This piece stiffens the floor of a 26 kg drone over its front landing arch, where a hard landing pushes up with 220 N. The datum is the middle of the arch's bolt row on the underside of the 4 mm plywood floor: four bolts stand 13 and 39 mm to either side in tee nuts, whose 6.5 mm barrels come 2.8 mm through the floor; a gear block, 100 mm wide and 36 mm long, is clamped up from below with its height cut to suit; and two bulkhead tabs, 20 mm wide and centred 36 mm to either side, end level with the floor's underside from 34 to 40 mm aft. Free room ends at an air window 68 mm ahead, at screw heads 50 mm aft and at nut plates 54 mm to each side; 60 are needed a year.

The floor alone is thin for a landing load, and the tee nuts stick out below it, so the gear block could not seat flat. One flat doubler solves both. I cut it by laser from 4 mm birch plywood, the same stuff as the floor, and bond it on. Together they are 8 mm thick, and bonded they bend about an eighth as much as the floor alone.

The four holes are 6.9 mm, an easy fit on the barrels, which end 1.2 mm inside the keel. The block therefore bears on wood and not on the nuts.

The plate is 104 mm wide and 98 mm long. It overlaps the block by 40 mm ahead and 22 mm aft, which spreads the push into the floor. Its rear edge lies 40 mm behind the bolts, so it also covers the ends of the bulkhead's tabs. The corners have a 6 mm radius.

The model, in build123d:

```python
"""Front keel. y runs aft from the drone's nose and z up from the plate's underside; the middle of the bolt row on the floor's underside lies at (0, 398, 4)."""

from build123d import *

PLY = 4
THICK_PLY = 6
FUEL_PORT_D = 8
VENT_AT = (36, 817)
HATCH_FRAME_Y = 432
KEEL_HALF, FRONT_KEEL, TEE_HOLE = 52, 340, 6.9
TANK_STRAPS = (600, 696)
STRAP_WINDOW = (12, 34, 32)
ARCH_Y = (398, 744)
ARCH_BOLTS = (-39, -13, 13, 39)
GEAR_BOLTS = [(x, y) for y in ARCH_Y for x in ARCH_BOLTS]
FLOOR_WINDOWS = (((0, 300), (52, 60)), ((0, 648), (32, 44)), ((0, 779), (32, 24)))  # place and size; the first is the air window ahead of this plate


def floor_windows():
    """All windows of the drone's floor; none of them reaches this plate."""
    near, far, long = STRAP_WINDOW
    with BuildSketch() as windows:
        for at, size in [*FLOOR_WINDOWS, *(((s * (near + far) / 2, y), (far - near, long)) for y in TANK_STRAPS for s in (1, -1))]:
            with Locations(at):
                RectangleRounded(*size, 5)
        with Locations(VENT_AT):
            Circle(FUEL_PORT_D / 2 + 0.15)
    return windows.sketch


front = FRONT_KEEL
rear = HATCH_FRAME_Y + THICK_PLY

with BuildPart() as doubler:
    with BuildSketch():
        with Locations((0, (front + rear) / 2)):
            RectangleRounded(2 * KEEL_HALF, rear - front, 6)
        add(floor_windows(), mode=Mode.SUBTRACT)
        with Locations(*GEAR_BOLTS):
            Circle(TEE_HOLE / 2, mode=Mode.SUBTRACT)
    extrude(amount=PLY)

result = doubler.part
```
